We need a hinged lid for a pipette-tip box. Datum: centre of the rim it rests on, z up, front at −y.

- **Rim:** 121.5 x 85 mm, R10.5, wall 1.5 thick. Cover its notches mid long sides: 30 wide, 4.5 deep, ends at 45°.
- **Hinge pins:** Ø3 at x ±40, y 47.8, z −7; 6.1 free between cheeks, which start at z −3.5.
- **Front lug:** 6.6 wide, to y −45.9, underside z −7, nose sloping up to the wall (y −42.5) at z −4.5.
- **Rear wall:** y 42.5 at z −7, leaning in 3° below. Bench: z −68.5.
- **Tray:** top z −3, ends x ±58.5; keep it down. Tabs 23 wide, y ±40.2, to z 3. Tips reach y ±35.9, z 20.
- **Box above:** recess 103 x 64.5, 0.7 deep.

One hand opens it with 10 N at most. It stays open, shows the tips, and takes steam at 121 °C. 200,000 a year.

The latch sets the shape. An apron at the front has an 8 x 2.2 mm window that drops over the lug with 1.6 mm of overlap. The 1.8 mm front wall bends with it from the ceiling, 28.4 mm above the window's edge, so the strain in the plain wall is only about 0.5%. I expect about 5 N at the finger lip, to be tested.

Translucent PP flexes, bears steam and shows the tips through a polished pane. It is injection moulded, with slides for the window and the clip bores.

Each clip has a 2.4 mm mouth that snaps over its 3 mm pin, and a slot that makes the inner jaw springy. Two heels meet the rear wall at 203°, with the front edge just off the bench.

The ceiling, at z 21.2, clears the tips. Toes on the end walls stop 0.2 mm above the tray. Ridges 0.6 mm high fit the next box's recess with 0.3 mm of play a side.

The model, in CadQuery:

```python
"""Lid. The origin is the middle of the face that lies on the base's rim."""

from math import cos, radians, sin, sqrt, tan
import cadquery as cq

RIM_L = 121.5
RIM_W = 85
RIM_Z, TRAY_Z = 68.5, 65.5
BASE_DRAFT = 3
NOTCH_W = 30
NOTCH_DEPTH = 4.5
BASE_WALL = 1.5
RIB_DRAFT = 0.5
PART_DROP = 7
LID_L, LID_W, LID_R, LID_H, LID_DRAFT, CROWN_R = 122, 85.5, 10.5, 23, 1.5, 6.5
LID_WALL, FLANGE_T, LID_PLAY, LATCH_PLAY = 1.8, 1.6, 0.3, 0.2  # the front wall and its flange are the latch's spring
FLANGE_OUT, FLANGE_DROP, FLANGE_R = 3, 2.7, 2  # the flange runs on unbroken over the hinges
APRON_W, APRON_R, APRON_DROP, CURL_OUT, CURL_H = 57.5, 10, 8, 2, 2.6
WINDOW_W, WINDOW_H = 8, 2.2
PANE_L, PANE_W, PANE_R, PANE_DEPTH = 100, 61.5, 0.5, 0.15  # the polished pane in the frosted top
RIDGE_T, RIDGE_H, RIDGE_LEG = 1.2, 0.6, 5
DIMPLE_D, DIMPLE_DEPTH, GATE_D = 5, 0.4, 1.6
LID_RIB_X, LID_RIB_Y, LID_RIB_T, LID_RIB_OUT = 27, 18, 1.1, 2.2
HINGE_X, GUSSET_GAP, GUSSET_T, GUSSET_H = 40, 4, 1.3, 10
HEEL_GAP, HEEL_H = 5, 18
HINGE_Y, PIN_D, PIN_PLAY = 47.8, 3, 0.25
CLIP_MOUTH, CLIP_JAW, CLIP_BACK, CLIP_SLOT_W, CLIP_SLOT_H = 2.4, 1.3, 3.6, 1.4, 3.4
OPEN_ANGLE, HEEL_LEVERS = 203, (20.5, 23)  # the lid swings back to the bench, and its heels lie on the rear wall this far under the pins


def lean(height, draft):
    return height * tan(radians(draft))


def wall_y(z):
    """Half the base's outside width at height z over the bench, from the pins' height down."""
    return RIM_W / 2 - lean(PART_Z - z, BASE_DRAFT)


def skirt_y(drop):
    """Half the lid's width over the skirt, so far under the rim."""
    return LID_W / 2 + FLANGE_OUT + lean(drop, LID_DRAFT)


PART_Z = RIM_Z - PART_DROP
CLIP_W = GUSSET_GAP + GUSSET_T
LID_DROP = APRON_DROP + CURL_H


def block(length, width, radius, z0, z1, draft, inset=0, edge=0):
    """A block with round corners that narrows from z0 to z1, where its edge may be rounded."""
    outline = cq.Sketch().rect(length - 2 * inset, width - 2 * inset).vertices().fillet(radius - inset)
    plane = cq.Plane((0, 0, z0), (1, 0, 0), (0, 0, z1 - z0))
    part = cq.Workplane(plane).placeSketch(outline).extrude(abs(z1 - z0), taper=draft)
    if edge:
        part = part.faces(">Z" if z1 > z0 else "<Z").edges().fillet(edge)
    return part


def prism(outline, width):
    """An outline of (y, z) points, extruded evenly along X."""
    return cq.Workplane("YZ").polyline(outline).close().extrude(width / 2, both=True)


def rib(outline, thickness, z0, z1):
    """A rib with an outline of (y, z) points, drafted from its thickness at z0 toward z1."""
    thin = thickness / 2 - lean(abs(z1 - z0), RIB_DRAFT)
    return (
        cq.Workplane("XZ")
        .polyline([(-thickness / 2, z0), (thickness / 2, z0), (thin, z1), (-thin, z1)])
        .close()
        .extrude(RIM_L, both=True)
        .intersect(prism(outline, 2 * thickness))
    )


def on_walls(xs, ys):
    """Places for what is drawn on the rear wall: at xs on both long walls, at ys on both end walls."""
    ends = (RIM_L - RIM_W) / 2
    spots = [(a, (x, 0, 0)) for a in (0, 180) for x in xs] + [(a, (y, ends, 0)) for a in (90, 270) for y in ys]
    return [cq.Location((0, 0, 0), (0, 0, 1), a) * cq.Location(p) for a, p in spots]


def notch(grow=0):
    """The finger notch, with ends at 45 degrees, through both long sides of the rim; grow offsets it."""
    half, depth = NOTCH_W / 2 + grow * sqrt(2), NOTCH_DEPTH + grow
    return (
        cq.Workplane("XZ")
        .polyline([(depth - half, -depth), (half - depth, -depth), (half + depth, depth), (-half - depth, depth)])
        .close()
        .extrude(RIM_W, both=True)
    )


def dome(inset=0):
    grow = 2 * lean(LID_DROP, LID_DRAFT)
    return block(LID_L + grow, LID_W + grow, LID_R, -LID_DROP, LID_H - inset, LID_DRAFT, inset, CROWN_R - inset)


def flange(inset=0):
    """The step over the base's rim."""
    grow = 2 * (FLANGE_OUT + lean(LID_DROP, LID_DRAFT))
    return block(LID_L + grow, LID_W + grow, LID_R + FLANGE_OUT, -LID_DROP, FLANGE_T - inset, LID_DRAFT, inset, FLANGE_R - inset)


def dips():
    """Where the flange dips into the notches. In front its top runs on over the dip and stiffens the latch."""
    front = cq.Workplane().box(RIM_L, RIM_W, LID_H, centered=(True, False, False)).translate((0, -RIM_W, 0))
    return notch(-FLANGE_T - LID_PLAY).cut(front)


def curl(thickness):
    """The finger lip at the apron's lower edge; its straight back is the ramp that leads the apron over the lug."""
    root = cq.Vector(0, -skirt_y(APRON_DROP), -APRON_DROP)
    tip = root - cq.Vector(0, CURL_OUT, CURL_H)
    arc = cq.Edge.makeTangentArc(root, cq.Vector(0, -0.1, -1), tip)
    back = cq.Wire.makePolygon([
        root,
        root + cq.Vector(0, thickness, 0),
        root + cq.Vector(0, thickness - 0.05, -0.9),
        tip + cq.Vector(0, 0.4, -0.9) * thickness,
        tip,
    ])
    outline = cq.Wire.assembleEdges([arc, *back.Edges()])
    return cq.Workplane("YZ").add(outline).toPending().extrude(APRON_W / 2 + APRON_R / 2, both=True)


def clip_bore():
    """The room in the hinge clips: seat, flared mouth, and a slot that lengthens the inner, springy jaw."""
    half = CLIP_MOUTH / 2
    mouth = [(-half, 0), (-half, -PIN_D / 2), (-half - 0.6, -PIN_D), (half + 0.6, -PIN_D), (half, -PIN_D / 2), (half, 0)]
    plane = cq.Workplane("YZ", origin=(0, HINGE_Y, -PART_DROP))
    seat = plane.circle((PIN_D + PIN_PLAY) / 2).extrude(RIM_L, both=True)
    slot = (
        cq.Workplane("YZ", origin=(0, HINGE_Y, -PART_DROP))
        .center((CLIP_SLOT_W - PIN_D) / 2, CLIP_SLOT_H / 2)
        .slot2D(CLIP_SLOT_H, CLIP_SLOT_W, 90)
        .extrude(RIM_L, both=True)
    )
    return seat.union(slot).union(prism(mouth, 2 * RIM_L).translate((0, HINGE_Y, -PART_DROP)))


def heel_point(lever):
    """The point of the shut lid that lies on the base's rear wall, so far under the pins, when it is open."""
    y, z, turn = wall_y(PART_Z - lever) - HINGE_Y, -lever, radians(OPEN_ANGLE)
    return HINGE_Y + y * cos(turn) - z * sin(turn), y * sin(turn) + z * cos(turn) - PART_DROP


ceiling, wall = LID_H - LID_WALL, LID_W / 2 - LID_WALL
lid = flange().cut(dips()).union(dome())
lid = lid.cut(dome(LID_WALL)).cut(flange(FLANGE_T).cut(notch(-LID_PLAY)))

# Skirt: short, but for the dip at the rear and the apron in front
lid = lid.cut(
    cq.Workplane()
    .box(2 * RIM_L, RIM_W, LID_H, centered=(True, False, False))
    .translate((0, -RIM_W, -APRON_DROP - LID_H))
)
lid = lid.union(curl(FLANGE_T))
lid = lid.cut(
    cq.Workplane("XZ", origin=(0, 0, -FLANGE_DROP - 2 * APRON_R))
    .rarray(APRON_W + RIM_L, 1, 2, 1)
    .rect(RIM_L, 4 * APRON_R)
    .extrude(RIM_W)
    .edges("|Y")
    .fillet(APRON_R)
)
lid = lid.cut(
    cq.Workplane()
    .box(2 * RIM_L, RIM_W, LID_H, centered=(True, False, False))
    .translate((0, 0, -FLANGE_DROP - LID_H))
    .cut(notch(FLANGE_DROP))
)

# Latch window
lid = lid.cut(
    cq.Workplane()
    .box(WINDOW_W, 2 * FLANGE_OUT, WINDOW_H, centered=(True, True, False))
    .translate((0, -skirt_y(0), -PART_DROP - LATCH_PLAY))
)

# Inner ribs that stand on the rim; those over the notches fade out, to pass the tray's tabs
room = dome(LID_WALL / 2)
for xs, out in (((-LID_RIB_X, LID_RIB_X), LID_RIB_OUT), ((0,), -0.1)):
    outline = [(wall - out, 0), (LID_W / 2, 0), (LID_W / 2, ceiling), (wall - LID_RIB_OUT - lean(ceiling, RIB_DRAFT), ceiling)]
    inner_rib = rib(outline, LID_RIB_T, ceiling, 0).val()
    for spot in on_walls(xs, ()):
        lid = lid.union(room.intersect(cq.Workplane(obj=inner_rib.moved(spot))))
# Those on the end walls have toes that reach into the base and keep the tray down
toe, back = TRAY_Z + LATCH_PLAY - RIM_Z, RIM_W / 2 - BASE_WALL - LID_PLAY
outline = [(wall - LID_RIB_OUT, toe), (back - 0.6, toe), (back, 0), (LID_W / 2, 0), (LID_W / 2, ceiling),
           (wall - LID_RIB_OUT - lean(ceiling - toe, RIB_DRAFT), ceiling)]
inner_rib = rib(outline, LID_RIB_T, ceiling, toe).val()
for spot in on_walls((), (-LID_RIB_Y, LID_RIB_Y)):
    lid = lid.union(room.intersect(cq.Workplane(obj=inner_rib.moved(spot))))

# Stacking ridges round the corners of the polished pane, and the gate in its dimple
x, y = PANE_L / 2, PANE_W / 2
ridge = (
    cq.Workplane("XY", origin=(0, 0, LID_H))
    .moveTo(x + RIDGE_T - RIDGE_LEG, y)
    .lineTo(x - PANE_R, y)
    .tangentArcPoint((x, y - PANE_R), relative=False)
    .lineTo(x, y + RIDGE_T - RIDGE_LEG)
    .lineTo(x + RIDGE_T, y + RIDGE_T - RIDGE_LEG)
    .lineTo(x + RIDGE_T, y - PANE_R)
    .tangentArcPoint((x - PANE_R, y + RIDGE_T), relative=False)
    .lineTo(x + RIDGE_T - RIDGE_LEG, y + RIDGE_T)
    .close()
    .extrude(RIDGE_H, taper=10)
)
for corner in (ridge, ridge.mirror("YZ"), ridge.mirror("XZ"), ridge.mirror("YZ").mirror("XZ")):
    lid = lid.union(corner)
lid = lid.cut(block(PANE_L, PANE_W, PANE_R, LID_H, LID_H - PANE_DEPTH, 30))
dimple = cq.Solid.makeCone(DIMPLE_D / 2, DIMPLE_D, DIMPLE_DEPTH, cq.Vector(0, 0, ceiling - DIMPLE_DEPTH))
lid = lid.union(cq.Workplane(obj=dimple))
lid = lid.cut(
    cq.Workplane("XY", origin=(0, 0, LID_H - PANE_DEPTH))
    .circle(DIMPLE_D / 2)
    .circle(GATE_D / 2)
    .extrude(-DIMPLE_DEPTH)
)

# Hinge clips, each under two gussets; the stout outer jaw takes the pin's thrust at the stop
inside, rear, foot = LID_W / 2 - LID_WALL / 2, HINGE_Y + CLIP_BACK, -PART_DROP - PIN_D
jaw = HINGE_Y - PIN_D / 2 - CLIP_JAW
clip = [(jaw, -FLANGE_DROP), (rear, -FLANGE_DROP), (rear - 0.2, foot), (jaw + 0.1, foot)]
gusset = [(inside, GUSSET_H + 1), (rear, -FLANGE_DROP), (jaw, -FLANGE_DROP), (jaw, LID_PLAY), (inside, LID_PLAY)]
for x in (-HINGE_X, HINGE_X):
    lid = lid.union(rib(clip, CLIP_W, -FLANGE_DROP, foot).translate((x, 0, 0)))
    for dx in (-GUSSET_GAP / 2, GUSSET_GAP / 2):
        lid = lid.union(rib(gusset, GUSSET_T, -FLANGE_DROP, LID_H).translate((x + dx, 0, 0)))
lid = lid.cut(clip_bore())

# Two heels, no prouder than the flange, whose sloped tops stop the open lid
ledge = LID_PLAY + FLANGE_T / 2 - NOTCH_DEPTH
heel = [(inside - 0.2, HEEL_H), *map(heel_point, reversed(HEEL_LEVERS)), (skirt_y(-ledge) - 0.02, ledge), (inside, ledge)]
for x in (-HEEL_GAP / 2, HEEL_GAP / 2):
    lid = lid.union(rib(heel, GUSSET_T, ledge, LID_H).translate((x, 0, 0)))

result = lid
```
